- Carries motor and speed controller on the folding half of a drone's arm. x runs outward from the fold's joint face.
- Hinge sleeve: bore 49.85 mm, from its floor at x = 7.5 to 65; M4 screws from above and below at 40.
- Motor mount: bore 49.85 mm, from 475 to 585, with a level M4 cross bolt at 575. A lamp closes the end.
- The controller's plastic case sits on top, curved for 50 mm tube. Its opening for the leads is 44 x 20 mm, centred at 363.
- A 12 mm power lead comes through the tube and up into the case. It mustn't rub on metal.
- The rotor lifts 320 N at x = 530.
- Annual need: 600.

The largest moment is at the end of the hinge sleeve: 320 N x 0.465 m = 149 N m. A 50 x 1.5 mm tube in 6061-T6, ground to 49.8 mm there, sees about 60 MPa.

It is sawn to 577.5 mm. Both neighbours are closed sleeves, so both ends are ground, each 1 mm past its sleeve. The middle stays as drawn, for the curved case.

The leads come up through a slot in the top wall only, 48 x 24 mm. It is 2 mm larger all round than the case's opening, but that doesn't keep the power lead off the metal. The plastic edge lies outside the 1.5 mm wall, so a lead that rises from the hinge at less than about 37 degrees would meet a sharp inner edge first. That edge is therefore rounded to 0.5 mm. A bare lead would still rub on the round, so the lead's designer is asked for a braided sleeve, 1 mm thick, from the hinge into the case; at 14 mm it still passes the 20 mm opening. The moment at the slot is 61 N m, less than half that at the hinge, and the weaker section bears it.

Cross holes of 4.1 mm, drilled in a jig, set the angle: an upright one for the hinge and a level one for the mount.

The model, in CadQuery:

```python
"""Outer tube. Along x from the joint face. The harness slot on top is 2 mm larger all round than the plastic case's, and rounded inside."""

import cadquery as cq

SKIM, SKIM_PAST = 0.2, 1  # drawn tube is ground to size where it enters a closed sleeve, and a little further
CLOCK_HOLE = 4.1  # round a 4 mm pin or screw that sets a tube's angle
TUBE_D = 50
TUBE_WALL = 1.5
SLEEVE_LEN = 65
FLANGE_T = 7.5
SLEEVE_SCREW = 40
ESC_X = 385
ESC_SLOT_X = -22
ESC_SLOT_L = 44
ESC_SLOT_W = 20
EDGE_SHIELD = 2
EDGE_ROUND = 0.5  # on the slot's inner edge, where the sleeved lead can lie on it
ROTOR_X = 530
MOUNT_L = 110
MOUNT_BOLT_X = 45
OUTER_TUBE_END = ROTOR_X + MOUNT_L / 2
OUTER_SEATS = [(FLANGE_T, SLEEVE_LEN + SKIM_PAST), (OUTER_TUBE_END - MOUNT_L - SKIM_PAST, OUTER_TUBE_END)]


def skim(tube, d, seats, plane="XY"):
    """Grinds a tube's seats, which lie along the plane's normal."""
    for start, end in seats:
        ring = cq.Workplane(plane).workplane(offset=start).circle(d).circle((d - SKIM) / 2).extrude(end - start)
        tube = tube.cut(ring)
    return tube


arm = (
    cq.Workplane("YZ")
    .workplane(offset=FLANGE_T)
    .circle(TUBE_D / 2)
    .circle(TUBE_D / 2 - TUBE_WALL)
    .extrude(OUTER_TUBE_END - FLANGE_T)
)
arm = skim(arm, TUBE_D, OUTER_SEATS, "YZ")
arm = arm.cut(
    cq.Workplane("XY").center(SLEEVE_SCREW, 0).circle(CLOCK_HOLE / 2).extrude(TUBE_D / 2, both=True)
)
arm = arm.cut(
    cq.Workplane("XZ").center(ROTOR_X + MOUNT_BOLT_X, 0).circle(CLOCK_HOLE / 2).extrude(TUBE_D / 2, both=True)
)
arm = arm.cut(
    cq.Workplane("XY")
    .center(ESC_X + ESC_SLOT_X, 0)
    .slot2D(ESC_SLOT_L + 2 * EDGE_SHIELD, ESC_SLOT_W + 2 * EDGE_SHIELD)
    .extrude(TUBE_D)
)
bore = arm.faces().sort(lambda f: f.Area())[-1]
arm = (
    bore.edges()
    .filter(lambda e: abs(e.Center().x - (ESC_X + ESC_SLOT_X)) < ESC_SLOT_L)
    .fillet(EDGE_ROUND)
)

result = arm
```
